- Body of the button box in the middle of a lifter's steering handle. It also joins the handle's two halves.
- Datum: the handle's axis; x along it from the middle, z toward the buttons.
- End plates 50 wide close it at x = ±86. The handle's 34 mm tubes meet them on the axis.
- Three 22 mm push buttons: bezel 32, depth behind the face 37, nut 26 across flats. One grips, two release; one finger must not cover both release buttons.
- A 6 mm cable enters along the axis. A clip with an M4 screw holds it on the rear wall at x = 24, z = −14.
- Wiring and nuts must be reachable from below, behind a lid with M4 screws at x = ±78.
- Load: 300 N by hand; the handle's arms are 620 apart.
- Indoors, scale dust. 100 a year.

A piece of rectangular tube is box and beam at once, so the pod is sawn from 70 x 50 x 2 tube in S235, 172 mm long, and its openings are milled. It welds straight to the end plates.

The button face lies 45 mm above the handle's axis. The buttons reach 37 mm down, so their tabs end 8 mm above the line on which the cable comes in.

Three 22.3 mm holes stand 48 mm apart, which leaves 16 mm between bezels. With the grip button in the middle, the release buttons are 96 mm apart, too far for one finger.

The hatch below is 140 x 37. All three nuts pass through it and a spanner reaches them. The lid's M4 threads are cut in the 2 mm wall; under three turns are enough for a lid that carries nothing.

The side walls alone have 2 × 2 × 70² / 6 = 3270 mm³, so 300 × 620 / 4 / 3270 = 14 MPa.

The part in OpenSCAD (millimetres):

```openscad
// Pod. About the handle's axis x; the buttons face +z.

$fn = 96;

M4 = 4;
CLEARANCE_4 = 4.5;
POD_L = 172;
POD_W = 50;
POD_H = 70;
POD_WALL = 2;
POD_R = 4;
POD_TOP = 45;
BUTTON_PITCH = 48;
POD_HATCH_L = 140;
POD_HATCH_W = 37;
POD_HATCH_R = 8;
POD_SCREW_X = 78;
DEVICE_HOLE = 22.3;
POD_CLIP_SCREW_AT = [24, -14];  // x, z in the pod's rear wall

module rounded_rectangle(w, h, r) {
    offset(r = r)
        square([w - 2 * r, h - 2 * r], center = true);
}

module box_section(w, h, r, wall = 0) {
    difference() {
        rounded_rectangle(w, h, r);
        if (wall > 0)
            rounded_rectangle(w - 2 * wall, h - 2 * wall, r - wall);
    }
}

module holes(d, places) {
    for (p = places)
        translate(p)
            circle(d = d);
}

module pod() {
    difference() {
        translate([0, 0, POD_TOP - POD_H / 2])
            rotate([90, 0, 90])
                linear_extrude(height = POD_L, center = true)
                    box_section(POD_W, POD_H, POD_R, POD_WALL);

        linear_extrude(height = POD_H)
            holes(DEVICE_HOLE, [for (k = [-1, 0, 1]) [k * BUTTON_PITCH, 0]]);

        translate([0, 0, -POD_H])
            linear_extrude(height = POD_H) {
                box_section(POD_HATCH_L, POD_HATCH_W, POD_HATCH_R);
                holes(M4, [[-POD_SCREW_X, 0], [POD_SCREW_X, 0]]);
            }

        rotate([90, 0, 0])
            translate([0, 0, -POD_W])
                linear_extrude(height = POD_W)
                    holes(CLEARANCE_4, [POD_CLIP_SCREW_AT]);
    }
}

pod();
```
